Please design the outer cover for one front corner of a low pallet robot, 400 a year. It takes knocks from trolleys.

Datum: where the planes of front and side meet, at floor level.
- Outer corner radius 80. Skirts join it 235 back along the side and 204 along the front. Their faces lean in 22 from z 160 to 170.
- Deck underside z 167, its edge 23 in
- M4 posts, tops at z 79: one 204 back and 46 in from the side, one 46 back and 188 in
- Safety scanner 64 in from both planes, an 80 square turned 45 degrees, up to z 139. It looks out all round at z 72.
- Light strip 12 high at z 150 round the corner, from 205 back along the side to 163 in along the front; its circuit board is screwed up at z 162 with two M3 screws, one 85 back and 28 in from the side, one 28 back and 85 in
- Stop button on the front, 137 from the side, z 112: panel hole 22.3, legend 45, head 30 high, at most 10 proud

The cover curves round a corner and holds a light, a board and a button. Bent sheet would need several welded pieces, so I mould it in PC-ABS, which takes knocks.

It leaves the mould along the corner's diagonal. Ledge, light window and feet therefore taper by 2% on each face, and the button's cup flares toward the corner. The panel hole, the screw holes and the inserts' holes don't lie along that pull and are drilled afterwards.

The wall is 3, with inside corners rounded to 1.5. So are the light window's four corners: if they were sharp, a knock could start a crack there. A light strip with square ends would foul them by 0.4, so I ask its designer to round its four end corners to 1.5 too. The wall ends at z 78, so the scanner looks out beneath it. Two feet stand on the posts and leave the space between them to the scanner.

The cup is 24 deep, which leaves the button 6 proud. Its flat floor is 45 across for the legend. A ledge 0.4 under the deck carries the light board on its underside.

The model, in build123d:

```python
"""Front left corner. The origin is the robot's middle at floor level, with the front toward +x and the left side toward +y; the brief's datum lies at x 630, y 525."""

import math
from functools import cache
from build123d import *

LENGTH, WIDTH, HEIGHT, CORNER_R = 1260, 1050, 170, 80
END, SIDE = LENGTH / 2, WIDTH / 2
ARC_X, ARC_Y = END - CORNER_R, SIDE - CORNER_R
BEVEL, BEVEL_Z, SEAM = 22, 160, 1
DECK_T = 3
SKIRT_X = 395
FORK_Y = 220
SLOT_W = 194
SLOT_Y = FORK_Y + SLOT_W / 2
LIGHT_Z, LIGHT_H, LIGHT_X, LIGHT_Y = 150, 12, 425, 362
STOP_Z, STOP_X, STOP_Y, STOP_SUNK, STOP_HOLE = 112, 470, 388, 24, 22.3  # 22 mm panel hole of IEC 60947-5-1
FLOOR_Z = 20
PLATE_T = 4
FLOOR, FRAME_TOP = FLOOR_Z + PLATE_T, HEIGHT - DECK_T
BOX_IN = SLOT_Y + PLATE_T
COVER_T, DRAFT, RECESS, POST_H, POST_IN = 3, 0.02, 8, 55, 46
COVER_R = COVER_T / 2
RECESS_RIM = 18
CUP_D = 48
LEDGE_Z = FRAME_TOP - 0.4
CORNER_FEET = [(SKIRT_X + 31, SIDE - POST_IN), (END - POST_IN, BOX_IN + 16)]
LIGHT_BOARD_Z = 162
LIGHT_BOARD_HOLES = [(-5, 52), (52, -5)]
INSERT_D = 4
X, Y, Z = Vector(1, 0, 0), Vector(0, 1, 0), Vector(0, 0, 1)
HIGH = (Align.CENTER, Align.CENTER, Align.MAX)
CUT = Mode.SUBTRACT


def at(x=0, y=0, z=0, way=Z, across=None):
    """A place whose z axis points along way."""
    return Plane((x, y, z), x_dir=across or (Y if abs(way.X) > 0.9 else X), z_dir=way).location


def bore(places, d, depth):
    with Locations(*places):
        Cylinder(d / 2, depth, align=HIGH, mode=CUT)


def outline(points, r=0):
    """A polygon, its corners rounded to r."""
    with BuildSketch() as shape:
        Polygon(*points, align=None)
        if r:
            fillet(shape.vertices(), r)
    return shape.sketch


def round_corner(section, x_from, y_from):
    """A section (inward from the body's outline, z) run along the side, round the corner at +x +y and along the end."""
    face = outline([(CORNER_R - u, z) for u, z in section])
    with BuildPart() as piece:
        extrude(Plane((ARC_X, ARC_Y, 0), x_dir=Y, z_dir=X) * face, amount=ARC_X - x_from, dir=-X)
        revolve(Plane((ARC_X, ARC_Y, 0), x_dir=X, z_dir=-Y) * face, Axis((ARC_X, ARC_Y, 0), Z), 90)
        extrude(Plane((ARC_X, ARC_Y, 0), x_dir=X, z_dir=-Y) * face, amount=ARC_Y - y_from, dir=-Y)
    return piece.part


def notches(part):
    """The edges at which two faces meet in a sharp inside corner."""
    normals = {}
    for face in part.faces():
        for edge in face.edges():
            normals.setdefault(edge, []).append(face.normal_at(edge @ 0.5))
    return [edge for edge, (a, b) in normals.items() if a.get_angle(b) > 20 and part.is_inside(edge @ 0.5 + 0.1 * (a - b))]


STOP_PLACES = {"front": at(END, STOP_Y, STOP_Z, X), "rear": at(STOP_X, SIDE, STOP_Z, Y)}
CORNER_Y, POST_TOP = BOX_IN + SEAM / 2, FLOOR + POST_H
CORNER_FACE = [(0, POST_TOP - 38 * DRAFT), (0, BEVEL_Z), (BEVEL, HEIGHT)]


def drafted(u0, u1, z0, z1):
    """A band that narrows inward; the corners leave their mould along the diagonal."""
    return [(u0, z0), (u1, z0 + DRAFT * (u1 - u0)), (u1, z1 - DRAFT * (u1 - u0)), (u0, z1)]


def stop_cup(depth, width, rise, r):
    """Round at its floor, it flares toward the corner."""
    with BuildPart() as cup:
        for z, across, flare in ((-depth, width, 1), (rise - depth, width + 0.06 * rise, 1 + 1.06 * rise)):
            with BuildSketch(Plane.XY.offset(z)):
                with Locations((flare / 2, 0)):
                    SlotCenterToCenter(flare, across)
        loft(ruled=True)
        fillet(cup.edges().group_by(Axis.Z)[0], r)
    return cup.part


def corner_panel(section, rim, r, square_under=False):
    """The recess or its back, which ends rim short of the cover's ends. Its edges are round, but for those of its outer face."""
    with BuildPart() as panel:
        add(round_corner(section, SKIRT_X + rim, CORNER_Y + rim))
        square = panel.faces().filter_by(lambda f: f.normal_at().dot(X + Y) > 0.9 or square_under and f.normal_at().Z < -0.9).edges()
        seams = panel.edges().filter_by(lambda e: math.isclose(e.center().X, ARC_X) or math.isclose(e.center().Y, ARC_Y))
        fillet([e for e in panel.edges() if e not in square + seams], r)
    return panel.part


def light_window():
    """Its four corners are rounded like the cover's inside corners, and the light strip's ends must match them."""
    with BuildPart() as window:
        add(round_corner(drafted(-1, COVER_T, LIGHT_Z - LIGHT_H / 2 - 0.15, LIGHT_Z + LIGHT_H / 2 + 0.15), LIGHT_X - 0.2, LIGHT_Y - 0.2))
        ends = [window.faces().sort_by(axis)[0] for axis in (Axis.X, Axis.Y)]
        fillet([e for end in ends for e in end.edges().filter_by(Axis.Z, reverse=True)], COVER_R)
    return window.part


def corner_openings(stop):
    """The dark recess, the light window and the stop button's pocket. The window's steel ends at the wall's inner face, and shuts on the core there."""
    return [corner_panel([(-2, POST_TOP + 2), (RECESS, POST_TOP + 3), (RECESS, 126), (-2, 141)], RECESS_RIM, COVER_R),
            light_window(),
            STOP_PLACES[stop] * stop_cup(STOP_SUNK, CUP_D, STOP_SUNK + 1, COVER_R)]


@cache
def corner_wall():
    """Wall, bevel, the ledge for the deck and the light board, and the back of the recess."""
    t, bottom, under = COVER_T, CORNER_FACE[0][1], LIGHT_BOARD_Z + 10 * DRAFT
    with BuildPart() as wall:
        add(round_corner([*CORNER_FACE, (BEVEL, under), (12, LIGHT_BOARD_Z), (t, 158), (t, bottom + t * DRAFT)], SKIRT_X, CORNER_Y))
        add(round_corner(drafted(BEVEL, BEVEL + 14, under, LEDGE_Z), SKIRT_X + 35, CORNER_Y))
        add(corner_panel([(1, bottom + DRAFT), (RECESS + t, bottom + (RECESS + t) * DRAFT), (RECESS + t, 127), (1, 142)], RECESS_RIM - t, COVER_R + t, True))
    return wall.part


@cache
def corner_feet():
    """The wall on its two feet."""
    bottom = CORNER_FACE[0][1]
    with BuildPart() as piece:
        add(round_corner(drafted(0, POST_IN + 5, bottom, 2 * POST_TOP + COVER_T - bottom), SKIRT_X, CORNER_Y))
        with BuildSketch(Plane((ARC_X, ARC_Y, 0), x_dir=(1, 1, 0), z_dir=Z)):  # room for the scanner between the feet
            Polygon((-200, -89), (100, -84), (100, 84), (-200, 89), align=None)
        extrude(amount=HEIGHT, mode=CUT)
        add(corner_wall())
        fillet(notches(piece.part), COVER_R)
    return piece.part


@cache
def corner_body(stop):
    """The cover without its openings: wall, feet and the back of the stop button's cup."""
    t = COVER_T
    with BuildPart() as piece:
        add(corner_wall())
        add(STOP_PLACES[stop] * stop_cup(STOP_SUNK + t, CUP_D + 2 * t, STOP_SUNK + t - 1, COVER_R + t))
        fillet(notches(piece.part), COVER_R)
        add(corner_feet())
    return piece.part


def corner_cover(stop):
    """The corner at +x +y. Its inside corners are rounded with half its wall, and the scanner looks out under it."""
    with BuildPart() as piece:
        add(corner_body(stop))
        add(corner_openings(stop), mode=CUT)
        bore([STOP_PLACES[stop] * Pos(0, 0, -STOP_SUNK)], STOP_HOLE, COVER_T)
        bore([at(x, y, POST_TOP + COVER_T + 1) for x, y in CORNER_FEET], 4.5, COVER_T + 2)
        bore([at(ARC_X + u, ARC_Y + v, LEDGE_Z) for u, v in LIGHT_BOARD_HOLES], INSERT_D, LEDGE_Z - LIGHT_BOARD_Z)
    return piece.part


@cache
def make_front_left_corner():
    return corner_cover("front")


result = make_front_left_corner()
```
